- Closes the pocket in a robot's right side panel in which a camera sits behind a dark window.
- Datum: y to the rear from the robot's middle, z from the floor. The pocket's corners on the panel's skin lie at about (22, 916), (110, 922), (190, 835) and (173, 783).
- The window closes the front lower side, from the first corner to the last. Its rim lies flush with the skin and reaches 26 mm into the pocket; the rest is open.
- The skin is bowed, with a radius of about 1,100 mm in plan, and is painted.
- No load but knocks and wiping with detergent.
- The camera isn't reached from this side.
- 1,000 a year, to match the panel's colour.

This is a cap over an open corner, seen from close by. It is moulded in ABS and painted like the panel.

It lies on the skin instead of in a recess, so the panel needs no second step at its edge. Its back follows the bowed surface with a 0.1 mm glue line, and its wall is an even 2.5 mm. It spans the open part of the pocket and laps onto the panel above and behind, and onto the window's rim in front. The laps on the panel are the glue area, and all of them hide the edges beneath.

The piece is about 190 mm long and 155 mm high. Its front lower edge is a shallow arc of 420 mm radius. The arc stays behind the window's edge in the middle, which keeps the pod out of the middle of the camera's view. The upper and rear corners are rounded by 20 to 30 mm.

The part in build123d (millimetres):

```python
"""Right pod."""

import math
from functools import cache
from build123d import *

THIN = 2.5  # small mouldings
BOND = 0.1  # glue line
BOWS = (1200, 1100, 700)  # radii of nose, flank and tail
UPPER = [(280, 153, -249, 98, 73, 145, 234), (322, 151, -248, 105, 72, 150, 240), (1040, 110, -218, 92, 42, 246, 206)]
POD_OUTLINE = [(22, 917), (112, 868, 420), (180, 778), (213, 880, 30), (194, 917, 30), (154, 933, 20)]
SIDE_VIEW = Plane.YZ


def shape(points):
    """A face through corners (u, v) or (u, v, radius)."""
    corners = [Vector(p[0], p[1]) for p in points]
    ends = []
    for k, (p, corner) in enumerate(zip(points, corners)):
        if len(p) < 3 or not p[2]:
            ends.append((corner,))
            continue
        a, b = (corners[k - 1] - corner).normalized(), (corners[(k + 1) % len(corners)] - corner).normalized()
        half = math.acos(a.dot(b)) / 2
        reach = p[2] / math.tan(half)
        ends.append((corner + a * reach, corner + (a + b).normalized() * (p[2] / math.sin(half) - p[2]), corner + b * reach))
    edges = []
    for here, after in zip(ends, ends[1:] + ends[:1]):
        if len(here) == 3:
            edges.append(Edge.make_three_point_arc(*here))
        if (after[0] - here[-1]).length > 1e-6:
            edges.append(Edge.make_line(here[-1], after[0]))
    face = Face(Wire(edges))
    return face if face.normal_at().Z > 0 else -face


def bow(a, b, radius):
    """Centre of the large arc that wraps the circles a and b, each (x, y, radius), on the right of the way from a to b."""
    way = Vector(b[0] - a[0], b[1] - a[1])
    p, q = radius - a[2], radius - b[2]
    along = (p * p - q * q + way.length**2) / (2 * way.length)
    centre = Vector(a[:2]) + way.normalized() * along + Vector(-way.Y, way.X).normalized() * math.sqrt(p * p - along * along)
    return centre.X, centre.Y, radius


def plan(row, inset=0, bows=BOWS):
    """The eight arcs of a row, on z = 0."""
    front, rear = row[1:4], row[4:7]
    corners = [(-front[0], *front[1:]), front, rear, (-rear[0], *rear[1:])]
    sides = [bow(corners[k], corners[(k + 1) % 4], r) for k, r in enumerate((*bows, bows[1]))]
    edges = []
    for k in range(4):
        side, start, corner, after = Vector(sides[k][:2]), Vector(corners[k][:2]), Vector(corners[(k + 1) % 4][:2]), Vector(sides[(k + 1) % 4][:2])
        for centre, radius, a, b in (
            (side, sides[k][2], start - side, corner - side), (corner, corners[(k + 1) % 4][2], corner - side, corner - after)
        ):
            a, b = a.normalized(), b.normalized()
            edges.append(Edge.make_three_point_arc(*(centre + way * (radius - inset) for way in (a, (a + b).normalized(), b))))
    return Wire(edges)


def hull(rows, inset=0, bows=BOWS, ruled=True):
    return Solid.make_loft([plan(row, inset, bows).translate((0, 0, row[0])) for row in rows], ruled=ruled)


@cache
def upper_body(inset):
    return hull(UPPER, inset)


@cache
def make_left_pod():
    with BuildPart() as pod:
        with BuildSketch(SIDE_VIEW.offset(200)):
            add(shape(POD_OUTLINE))
        extrude(amount=120)
        add(upper_body(-THIN - BOND), mode=Mode.INTERSECT)
        add(upper_body(-BOND), mode=Mode.SUBTRACT)
    return pod.part


part = make_left_pod()

with BuildPart() as other:
    add(part.mirror(Plane.YZ))

result = other.part
```
